Inside the body of a small paper quadcopter, behind the electronics, something must hold four upright walls at their spacing and take the tug on the battery lead, which is unplugged after every flight.

The walls are 1 mm thick and stand 4.3 and 18 mm each side of the centre line. Each offers a plain 1.0 mm slot that opens downward, from 13 to 22 mm above the floor. The piece goes in from below before the deck is fitted.

The lead is two soft silicone wires, 1.8 mm across each, side by side on the centre line and 18.6 mm up. It already has its plug and is fitted after this piece. Below, the deck's top face lies 13 mm up and must slide out to the rear. Above, there is room up to 34 mm. Indoor use; one per craft, 3,000 a year.

It is pushed up into slots that open downward, so its own four slots open upward and end at 22 mm. They narrow to 0.85 mm for the last 1.5 mm, because the walls' slots are plain and something has to hold the piece up.

The plate is 43 mm wide, which leaves 3 mm of card outside the outer walls. It runs from 13 to 29.5 mm high: its lower edge stops level with the deck's top face, so the deck can be drawn out beneath it.

The lead has its plug on, so a closed hole would have to pass the plug. I open a notch from the lower edge instead, and the wires are pressed in from below. Two wires measure 3.6 mm and the notch 3.5 mm, so the soft silicone is gripped. That keeps the lead in its place, but it does not take the tug. Each wire is squeezed by 0.05 mm, 6% of its two 0.4 mm walls of silicone; at about 3 MPa that presses with some 0.2 N on 1 mm² and holds the pair with less than 1 N, while unplugging takes several newtons. With the grip alone, the tug would reach the solder joints on the board. So when the lead is fitted, it gets a 2.5 mm cable tie, pulled tight round both wires just in front of the plate: with a strap about 1 mm thick on each side of the pair it measures some 5.6 mm across, so it fits between the inner walls, 7.6 mm apart, but can't pass the 3.5 mm notch and stops against the card. Pulled to 10 N, the strap presses on the pair with 2π × 10 = 63 N all round, and at a friction of only 0.2 it holds 12.6 N. The tie's head, some 3.5 mm deep with its tail cut flush, goes underneath, where 4.7 mm are free above the deck: the deck still slides out, and while it is in, the lead can't sink far enough to leave the notch. The notch's top is rounded to the wire, and 10 mm of card remains above it.

Laser-cut 1 mm card fits the walls' slots.

The part in FreeCAD (millimetres):

```python
"""Rear bulkhead, drawn flat: x runs from the centre line, y is the height above the floor. It ends above the deck, whose rear half slides out under it."""

import FreeCAD as App
import Part
from FreeCAD import Vector

T = 1.0  # thickness of the card
SLOT = T  # guides the board without drag
THROAT, THROAT_L, THROAT_RAMP = 0.85, 1.5, 0.5  # in one plate of each crossing the slot's end pinches the other by 0.15
LEAD_IN = 0.4  # chamfer at each slot's mouth
FRAME_LOW = 13
LAP = 22  # height at which crossing slots stop on each other
INNER_X, OUTER_X = 4.3, 18
WALL_XS = (-OUTER_X, -INNER_X, INNER_X, OUTER_X)
BULKHEAD_TOP = 29.5
PLATE_HALF = 21.5  # half width of the plate
SUPPLY_WIRE = 1.8
SUPPLY_Z = 18.6
SUPPLY_GRIP = 0.1


def cutter(side):
    """A prism through the plate, symmetric about x = 0. side holds the (x, y) corners of its right half."""
    points = [Vector(x, y, -T) for x, y in side] + [Vector(-x, y, -T) for x, y in side[::-1]]
    return Part.Face(Part.makePolygon(points + points[:1])).extrude(Vector(0, 0, 2 * T))


def slot(x, y, length):
    """A slot that stops at x, y and opens upward, with a lead-in at its mouth and a throat at its end."""
    end = [(THROAT / 2, 0), (THROAT / 2, THROAT_L), (SLOT / 2, THROAT_L + THROAT_RAMP)]
    side = [*end, (SLOT / 2, length - LEAD_IN), (SLOT / 2 + LEAD_IN, length), (SLOT / 2 + LEAD_IN, length + 1)]
    return cutter(side).translated(Vector(x, y, 0))


def bulkhead():
    """The plate without the lead's notch: it is pushed up into the four walls."""
    plate = Part.makeBox(2 * PLATE_HALF, BULKHEAD_TOP - FRAME_LOW, T, Vector(-PLATE_HALF, FRAME_LOW, -T / 2))
    plate = plate.makeFillet(2, [e for e in plate.Edges if e.BoundBox.ZLength > T / 2])
    return plate.cut([slot(x, LAP, BULKHEAD_TOP - LAP) for x in WALL_XS])


half, top = SUPPLY_WIRE - SUPPLY_GRIP / 2, SUPPLY_Z + SUPPLY_WIRE / 2
notch = cutter([(half + LEAD_IN, FRAME_LOW), (half, FRAME_LOW + LEAD_IN), (half, top)])
top_corners = [e for e in notch.Edges if e.BoundBox.ZLength > T and abs(e.CenterOfMass.y - top) < 0.01]
notch = notch.makeFillet(SUPPLY_WIRE / 2, top_corners)

result = bulkhead().cut(notch)  # grips the supply lead, pressed in from below; a cable tie in front of the plate takes its tug
Part.show(result)
```
